Electronics on a robot's deck plate are covered by a large plastic hood, lowered over the plate from above. Rain and dust must not pass between the two.

Datum: centre of the plate's upper face.

- The plate is 556 × 400 mm with 49 mm corners.
- 3 mm above the plate, the inside of the hood measures 558 × 402 mm with corners of about 50 mm. Its walls lean inward by 3° toward the top.
- The hood reaches 17 mm below the plate's upper face. Four screws far inside the edge hold it, so nothing clamps the rim downward.
- Units on the plate reach 182 mm from the middle across its width.
- The hood comes off for service and must seal again.
- IP55, −20 to 60 °C; 200 a year.

No screw presses the hood's rim down, so the seal has to work sideways, against the wall. A foam ring lies on the plate's edge and overhangs it. Its outside is 562 × 406 mm, 2 mm larger on each side than the hood at that height.

The band is 7.5 mm wide and 6 mm thick. About 4.5 mm of it lies on the plate, where its self-adhesive face holds it, and 3 mm stand out. The hood is wider at its mouth, so it meets the foam with only about 1 mm of squeeze, which grows to 2 mm as the hood comes down. That keeps the ring from being dragged off.

The ring's inner edge is 195 mm from the middle, clear of the units at 182. Laser cutting makes it from sheet foam in one piece, without corner joints and without a die for 200 rings.

CAD program (OpenSCAD, mm):

```openscad
// Deck gasket.

$fn = 192;

WALL = 3; // formed ABS shells
// the ring's thickness and width, and how far the hood's wall squeezes it edgewise
BAND_T = 6;
BAND_W = 7.5;
BAND_SQUEEZE = 2;
DRAFT = 3;
DECK_Z = 658;
DECK = [566, 410, 80];
DECK_R = 54;
DECK_POST = 60;
DECK_TOP = DECK_Z + DECK[2] - WALL - DECK_POST;

module rounded_rectangle(length, width, radius) {
    offset(r = radius)
        square([length - 2 * radius, width - 2 * radius], center = true);
}

module foam_ring(length, width, radius, band, thickness) {
    linear_extrude(height = thickness)
        difference() {
            rounded_rectangle(length, width, radius);
            rounded_rectangle(length - 2 * band, width - 2 * band, radius - band);
        }
}

less = WALL + (DECK_TOP + BAND_T / 2 - DECK_Z) * tan(DRAFT) - BAND_SQUEEZE;

foam_ring(DECK[0] - 2 * less, DECK[1] - 2 * less, DECK_R - less, BAND_W, BAND_T);
```
